Design the fixed, flexing gear of a strain wave reducer, 3,000 a year. Heights run from its rear face, angles anticlockwise (front view).

- Output gear: 242 internal teeth, tip circle 51.12 mm, root 51.8 mm, from 11 to 19 mm. Ratio 121; torque 28 N m rated, 61 N m peak.
- Wave bearing: 49.07 mm outside, from 13.5 to 18.7 mm. It lifts the rim 0.21 mm twice per turn, for 10,000 hours at 2,000 rpm.
- Bearing ring: seats at 3 mm. Its 78.99 mm spigot, 1 mm thick and 1.5 mm long, centres this part and backs a 72 x 2 O-ring. A 2 mm dowel, 2 mm proud, stands at radius 41.7 mm, -90°.
- A ring, 54 to 69 mm across, turns from 3.6 mm forward.
- Host: 90 mm outside, 70 mm H7 rear recess. On 84 mm, twelve M3 bolts from 15° and four screws from 30° pass through.

The centre stays open.

The rim sees 2 × 2,000 × 60 × 10,000 = 2.4 billion lifts, so it must live below its fatigue limit. I forge a hat in 42CrMo4 and temper it to 38 HRC, which can still be cut. The teeth are cut while the wall is thick; the wall is then thinned and the part shot peened.

The ratio needs 240 teeth, 6 mm wide, with fully round roots. The tube cones as it bends, so the teeth are crowned and sink 0.05 mm at the front. A 1.2 mm run-out lets the tool leave each gap.

The tube is 0.3 mm thick and bored 49.1 mm for the bearing. The diaphragm thins from 0.3 to 0.15 mm midway, which spares the corner; its shear at 61 N m is 72 MPa.

The 3 mm flange reaches out to the bolts and leaves the centre open. Its groove, 72 to 79 mm across and 1.6 mm deep, takes spigot and O-ring, squeezing the cord by 0.4 mm. A blind 2.1 mm hole fits the dowel.

The part in build123d (millimetres):

```python
"""Flexspline."""

from math import asin, cos, degrees, radians, sin
from build123d import *

RIM_D = 90  # h7
FLANGE_T = 3
RECESS_D, RECESS_DEPTH = 70, 2.7
EDGE, SMALL_EDGE = 0.3, 0.2
BOLTS, BOLT_START = 12, 15
OUTER_PCD, OUTER_HOLE_D = 84, 3.5  # clearance for the host's M3 bolts
HOLE_EDGE = 0.1
SCREWS = 4
REAR_SCREW_START = 30
FLEX_TEETH = 240
FLEX_PITCH_D, TOOTH_T, PRESSURE_ANGLE, FLANK_R = 51, 0.3, 23, 0.6
FLEX_TIP_D = 51.2
FLEX_ROOT_D, ROOT_H = 50.3, 0.13  # each gap ends in one full round of this height
FLEX_H, FLEX_BORE_D = 18.7, 49.1
TOOTH_W, RUN_OUT = 6, 1.2  # the teeth run out into the tube, for a shaping tool in place of a hob
TOOTH_Z = FLEX_H - TOOTH_W
TUBE_T, BAND_T, BAND_L = 0.3, 0.25, 2.5  # the tube thins just before the bend
BEND_R, RECESS_R = 1.2, 0.4
WEB_EDGE_T, WEB_MID_T = FLANGE_T - RECESS_DEPTH, 0.15  # the diaphragm is thinnest midway, which spares the bend
CROWN, TIP_TAPER = 0.05, 0.06
CROWN_R = TOOTH_W**2 / (2 * CROWN)
FLANGE_PILOT_D = 79
FLANGE_ORING, FLANGE_GROOVE_DEPTH = (72, 2), 1.6  # bore and cord
PLUG_ANGLE = -90
PIN_D = 2
PIN_R = 41.7
PIN_SINK_D = PIN_D + 2 * EDGE
CLOCK_HOLE_D, CLOCK_HOLE_DEPTH = 2.1, 2.2  # blind, in the flange
WAVE_W = 5.2
WAVE_Z = FLEX_H - WAVE_W
BALL_Z = WAVE_Z + WAVE_W / 2


def polar(r, angle):
    return r * cos(radians(angle)), r * sin(radians(angle))


def flank_fall(rise):
    """How far a flank has fallen back into its tooth, this far from the pitch circle toward its tip."""
    lean = radians(PRESSURE_ANGLE)
    return FLANK_R * (cos(lean) - cos(asin(sin(lean) + rise / FLANK_R)))


def tooth_gap(start=0):
    """The flexspline's gap about the angle start, at the teeth's rear end: flank, root and flank, three points each."""
    top, pitch, root = FLEX_TIP_D / 2 + TIP_TAPER, FLEX_PITCH_D / 2, FLEX_ROOT_D / 2
    flank = [(r, 180 / FLEX_TEETH - degrees((TOOTH_T / 2 - flank_fall(r - pitch)) / r)) for r in (top, pitch, root + ROOT_H)]
    points = [polar(r, start + a) for r, a in (*((r, -a) for r, a in flank), (root, 0), *reversed(flank))]
    return [points[0:3], points[2:5], points[4:7]]


def outlined(runs):
    """The face inside a closed chain of lines (two points) and arcs (three)."""
    with BuildSketch(mode=Mode.PRIVATE) as section:
        with BuildLine():
            add([Edge.make_three_point_arc(*run) if len(run) == 3 else Edge.make_line(*run) for run in runs])
        make_face()
    return section.sketch


def circles(part, *places):
    """The circular edges about Z at the given (diameter, height)."""
    return [e for e in part.edges().filter_by(GeomType.CIRCLE) for d, z in places if abs(e.radius - d / 2) < 1e-4 and (e.arc_center - Vector(0, 0, z)).length < 1e-4]


def flexspline_outside():
    """Named (radius, height) points of the hat's toothed side, from the rim's end to the flange."""
    bore, rear = FLEX_BORE_D / 2, RECESS_DEPTH
    bend_end = rear + BEND_R
    return {
        "end": (FLEX_TIP_D / 2 - TIP_TAPER - SMALL_EDGE, FLEX_H),
        "tip front": (FLEX_TIP_D / 2 - TIP_TAPER, FLEX_H - SMALL_EDGE),
        "tip middle": (FLEX_TIP_D / 2, BALL_Z),
        "tip rear": (FLEX_TIP_D / 2 - TIP_TAPER, TOOTH_Z),
        "tube front": (bore + TUBE_T, TOOTH_Z - RUN_OUT),
        "tube rear": (bore + TUBE_T, bend_end + BAND_L),
        "band": (bore + BAND_T, bend_end + WEB_EDGE_T - BAND_T),
        "web inner": (bore + BEND_R, rear + WEB_EDGE_T),
        "web mid": ((bore + BEND_R + RECESS_D / 2) / 2, rear + WEB_MID_T),
        "web outer": (RECESS_D / 2, FLANGE_T),
    }


def crowned_gap():
    """One gap of the flexspline, on +X, swung along the crown from behind the run-out to past the front."""
    pivot, runs = Axis((FLEX_PITCH_D / 2 - CROWN_R, 0, 0), (0, -1, 0)), tooth_gap()
    section = outlined([*runs, [runs[-1][-1], runs[0][0]]]).rotate(pivot, -degrees(RUN_OUT / CROWN_R))
    with BuildPart(mode=Mode.PRIVATE) as gap:
        revolve(section, pivot, degrees((TOOTH_W + 2 * RUN_OUT) / CROWN_R))
    return Pos(0, 0, TOOTH_Z) * gap.part


# In the unit its rim is sprung out by 0.21 mm at two opposite zones; it stands here round, as it is cut
at, bore, gap = flexspline_outside(), FLEX_BORE_D / 2, crowned_gap()
with BuildPart() as hat:
    with BuildSketch(Plane.XZ):
        with BuildLine():
            Polyline((bore, FLEX_H), *(at[n] for n in ("end", "tip front", "tip middle", "tip rear", "tube front", "tube rear", "band")))
            RadiusArc(at["band"], at["web inner"], BAND_T - BEND_R)
            ThreePointArc(at["web inner"], at["web mid"], at["web outer"])
            Polyline(at["web outer"], (RIM_D / 2, FLANGE_T), (RIM_D / 2, 0), (RECESS_D / 2, 0), (RECESS_D / 2, RECESS_DEPTH), (bore, RECESS_DEPTH), (bore, FLEX_H))
        make_face()
    revolve(axis=Axis.Z)
    fillet(circles(hat, (FLEX_BORE_D, RECESS_DEPTH)), BEND_R)
    fillet(circles(hat, (RECESS_D, RECESS_DEPTH)), RECESS_R)
    chamfer(circles(hat, (RIM_D, 0), (RIM_D, FLANGE_T), (RECESS_D, 0)), EDGE)
    with BuildSketch(Plane.XY.offset(FLANGE_T)):
        Circle(FLANGE_PILOT_D / 2)
        Circle(FLANGE_ORING[0] / 2, mode=Mode.SUBTRACT)
    extrude(amount=-FLANGE_GROOVE_DEPTH, mode=Mode.SUBTRACT)
    chamfer(circles(hat, (FLEX_BORE_D, FLEX_H), (FLANGE_PILOT_D, FLANGE_T)), SMALL_EDGE)
    with Locations((*polar(PIN_R, PLUG_ANGLE), FLANGE_T)):
        CounterSinkHole(CLOCK_HOLE_D / 2, PIN_SINK_D / 2, CLOCK_HOLE_DEPTH, 90)
    for count, start in ((BOLTS, BOLT_START), (SCREWS, REAR_SCREW_START)):
        with Locations(Rot(180, 0, 0)), PolarLocations(OUTER_PCD / 2, count, -start):
            CounterSinkHole(OUTER_HOLE_D / 2, OUTER_HOLE_D / 2 + HOLE_EDGE, counter_sink_angle=90)
    with PolarLocations(0, FLEX_TEETH, 180 / FLEX_TEETH):
        add(gap, mode=Mode.SUBTRACT)

result = hat.part
```
